Design the white skin and structure between the twist joint and the elbow of a life-size mannequin's left arm. The shoulder servo has little torque to spare, so every gram counts.

The datum is the elbow axis; z is up, x forward.
- At the top, z = 162, a round 86 mm end meets the shoulder. A bulkhead 80.4 mm across plugs in, with radial screw holes at z = 129, at 11° and ±130° from the front.
- The elbow unit's pad lies at z = 54, with M3 threads at x = −4.5 and 6.5, y = ±15. It enters from below.
- The forearm bends forward from 0 to 100°. When straight, it ends at a plane that passes 8.5 mm behind and below the axis and rises to the rear at 44°.
- One 2.6 mm lead runs up the rear.

Someone dressing the figure may push the hand with 30 N, 300 mm below the axis. Fingers may touch the lower edges. 40 a year.

Weight settles the wall: sintered PA12 goes down to 1.6 mm, and needs no mould for 40 arms. The top 39 mm is 2.6 mm thick, for the bulkhead and its three radial screws.

A 4 mm deck across the tube, from z = 54 to 58, takes the elbow unit on four M3 screws. Two 14 mm holes in it pass the lead and let powder out.

The lower end has two slanting cuts. The front one mirrors the forearm's plane, 8.5 mm from the axis at 44°. At 88° of bend the two faces are parallel and 17 mm apart, which leaves room to reach 100°. The rear cut is 6.5 mm from the axis, so it clears the straight forearm by 2 mm.

A thin cut edge could injure a finger. The wall is therefore 4 mm thick for the last 4 mm, and its edges are rounded to 1.5 mm.

CAD program (build123d, mm):

```python
"""Left upper arm."""

import functools
import math
from bisect import bisect
from itertools import accumulate
from build123d import *

SIDES = (-1, 1)
RING_DROP = 113
UPPER_ARM = 280
ARM_WALL = 1.6
RING_R = 43
RING_GAP = 10
ARM_TOP = UPPER_ARM - RING_DROP - RING_GAP / 2
UPPER_ROWS = [(-10, -37, 37, -37, 37, 2.3), (40, -40, 38, -38, 38, 2.3), (85, -43, 41, -41, 41, 2.1), (122, -RING_R, RING_R, -RING_R, RING_R, 2), (ARM_TOP, -RING_R, RING_R, -RING_R, RING_R, 2)]
MITRE, MITRE_GAP, MITRE_PLAY = 44, 8.5, 2  # the elbow cuts: angle, distance from the axis, gap behind the straight arm
BEAD_W, BEAD_H, BEAD_R = 4, 4, 1.5  # a rounded bead inside each cut leaves no edge that could cut a finger
M3_CLEAR = 3.4
MOUTH_WALL = 2.6
ARM_BAND = 39
ARM_SCREWS = [(11, 129), (130, 129), (-130, 129)]
CRADLE_TOP = 54
ARM_DECK_T = 4
CRADLE_SCREWS = [(x, side * 15) for x in (-4.5, 6.5) for side in SIDES]


def between(rows, z):
    """The row at z, on curves that pass through the given rows and never overshoot them."""
    k = min(max(sum(r[0] <= z for r in rows) - 1, 0), len(rows) - 2)
    rate = lambda j: [(v - u) / (rows[j + 1][0] - rows[j][0]) for u, v in zip(rows[j], rows[j + 1])]
    slope = lambda j: [2 * p * q / (p + q) if p * q > 0 else 0 for p, q in zip(rate(max(j - 1, 0)), rate(min(j, len(rows) - 2)))]
    h = rows[k + 1][0] - rows[k][0]
    t = (z - rows[k][0]) / h
    return [(1 + 2 * t) * (1 - t) ** 2 * a + t * (1 - t) ** 2 * h * p + t * t * (3 - 2 * t) * b + t * t * (t - 1) * h * q for a, b, p, q in zip(rows[k], rows[k + 1], slope(k), slope(k + 1))]


def blend(rows, step):
    """Faired rows at even steps along the surface."""
    rise = (rows[-1][0] - rows[0][0]) / 600
    fine = [between(rows, rows[0][0] + rise * k) for k in range(601)]
    run = [0, *accumulate(math.hypot(rise, 0.7 * max(abs(v - u) for u, v in zip(a[1:5], b[1:5]))) for a, b in zip(fine, fine[1:]))]
    count = round(run[-1] / step)
    spots = [(bisect(run, s := run[-1] * k / count) - 1, s) for k in range(1, count)]
    out = [fine[0], *(between(rows, fine[i][0] + rise * (s - run[i]) / (run[i + 1] - run[i])) for i, s in spots), fine[-1]]
    return [out[0], *([(a + 4 * b + c) / 6 for a, b, c in zip(*three)] for three in zip(out, out[1:], out[2:])), out[-1]]


def oval(count, back, front, inner=0):
    """Points round a unit section. Fullness 2 is an ellipse; inner adds to it on the -y side."""
    for k in range(count):
        u, v = -math.cos(2 * math.pi * k / count), -math.sin(2 * math.pi * k / count)
        n = (back + front) / 2 + (front - back) / 2 * u + inner * min(v, 0) ** 2
        r = (abs(u) ** n + abs(v) ** n) ** (-1 / n)
        yield u * r, v * r


def run_out(net, low=5, high=5):
    """Further sections past the ends, which are cut off again."""
    on = lambda end, near, k: [p + Vector((p.X - q.X) * s, (p.Y - q.Y) * s, (p.Z - q.Z) * k) for p, q in zip(end, near) for s in [2 * (1 - 0.6 ** k)]]
    return [*(on(net[0], net[1], k) for k in range(low, 0, -1)), *net, *(on(net[-1], net[-2], k) for k in range(1, high + 1))]


def limb_net(rows, step):
    return [[Vector((back + front) / 2 + (front - back) / 2 * u, (inner + outer) / 2 + (outer - inner) / 2 * v, z) for u, v in oval(24, n, n)] for z, back, front, inner, outer, n in blend(rows, step)]


def inset(net, wall):
    """The same sections, one wall further in."""
    out = []
    for i, ring in enumerate(net):
        below, above = net[max(i - 1, 0)], net[min(i + 1, len(net) - 1)]
        normals = [(ring[(k + 1) % len(ring)] - ring[k - 1]).cross(above[k] - below[k]).normalized() for k in range(len(ring))]
        if i in (0, len(net) - 1):
            normals = [Vector(n.X, n.Y, 0) / (1 - n.Z ** 2) for n in normals]
        out.append([p - n * wall for p, n in zip(ring, normals)])
    return out


def section(ring, seam):
    ring, half = ring[seam:] + ring[:seam], len(ring) // 2
    way = lambda k: (ring[k + 1] - ring[k - 1]) * (2 / 3) - (ring[k + 2] - ring[k - 2]) / 12
    steps = list(range(half + 1))
    return Wire([Edge.make_spline(ring[:half + 1], [way(0), way(half)], parameters=steps, scale=False),
                 Edge.make_spline(ring[half:] + ring[:1], [way(half), way(0)], parameters=steps, scale=False)])


def skin(net, wall=0, seam=0):
    return Solid.make_loft([section(ring, seam) for ring in (inset(net, wall) if wall else net)])


def slab(x=(-400, 400), y=(-400, 400), z=(-400, 1700)):
    return Solid.make_box(x[1] - x[0], y[1] - y[0], z[1] - z[0], Plane((x[0], y[0], z[0])))


def rod(d, z0, z1, at=Location()):
    return at * Solid.make_cylinder(d / 2, z1 - z0, Plane.XY.offset(z0))


def facing(origin, way):
    """A place whose z points that way."""
    return Location(Plane(origin, z_dir=way))


def polar(r, angle, z=0):
    return Vector(r * math.cos(math.radians(angle)), r * math.sin(math.radians(angle)), z)


def strike(body, origin, way):
    """Where a line from inside leaves the body."""
    origin, way = Vector(origin), Vector(way).normalized()
    return max((p for p, _ in body.find_intersection_points(Axis(origin, way))), key=lambda p: (p - origin).dot(way))


@functools.cache
def upper_body(wall=0):
    return (skin(run_out(limb_net(UPPER_ROWS, 12), 3, 3), wall, 3) & slab(z=(-20, ARM_TOP + wall))).solid()


def radial_seats(body, screws, tilt=Location()):
    """Spot faces for screws that point at the limb's axis, with z outward."""
    seats = []
    for angle, z in screws:
        centre, way = (tilt * Pos(0, 0, z)).position, (tilt * Pos(polar(1, angle))).position
        seats.append(facing(strike(body, centre, way) - way * 0.4, way))
    return seats


@functools.cache
def arm_seats():
    return radial_seats(upper_body(), ARM_SCREWS)


def mouth_band(z0, z1):
    return rod(4 * RING_R, z0, z1) - rod(2 * (RING_R - MOUTH_WALL), z0, z1)


def mitre(angle, distance):
    """A cutting plane parallel to the elbow axis, whose normal leans back from z by angle."""
    way = Vector(0, 0, 1).rotate(Axis.Y, -angle)
    return Plane(way * distance, z_dir=way)


def cut_away(cut, depth):
    return Location(cut) * slab(z=(-100, depth))


def cut_edges(part, cuts):
    return list({e for f in part.faces().filter_by(GeomType.PLANE) for cut in cuts if f.is_coplanar(Plane(cut.origin, z_dir=-cut.z_dir)) for e in f.edges()})


@functools.cache
def make_left_upper_arm():
    cuts = [mitre(MITRE, MITRE_GAP), mitre(-MITRE, MITRE_PLAY - MITRE_GAP)]  # heel cut back so that the forearm's point passes as the arm straightens
    room = upper_body(ARM_WALL) - slab(z=(CRADLE_TOP, CRADLE_TOP + ARM_DECK_T)) - mouth_band(ARM_TOP - ARM_BAND, ARM_TOP + 5)
    with BuildPart() as arm:
        add(upper_body())
        add(upper_body(BEAD_W) & slab(z=(-30, CRADLE_TOP)), mode=Mode.SUBTRACT)
        for cut in cuts:
            split(bisect_by=cut)
        fillet(cut_edges(arm.part, cuts), BEAD_R)
        add(room - [cut_away(cut, BEAD_H) for cut in cuts], mode=Mode.SUBTRACT)
        add([rod(d, -1, ARM_DECK_T + 1, Pos(*p, CRADLE_TOP)) for d, spots in ((M3_CLEAR, CRADLE_SCREWS), (14, [(-20, 0), (27, 0)])) for p in spots], mode=Mode.SUBTRACT)
        add([h for seat in arm_seats() for h in (rod(3.3, -4, 0, seat), rod(6.2, 0, 3, seat))], mode=Mode.SUBTRACT)
    return arm.part


result = make_left_upper_arm()
```
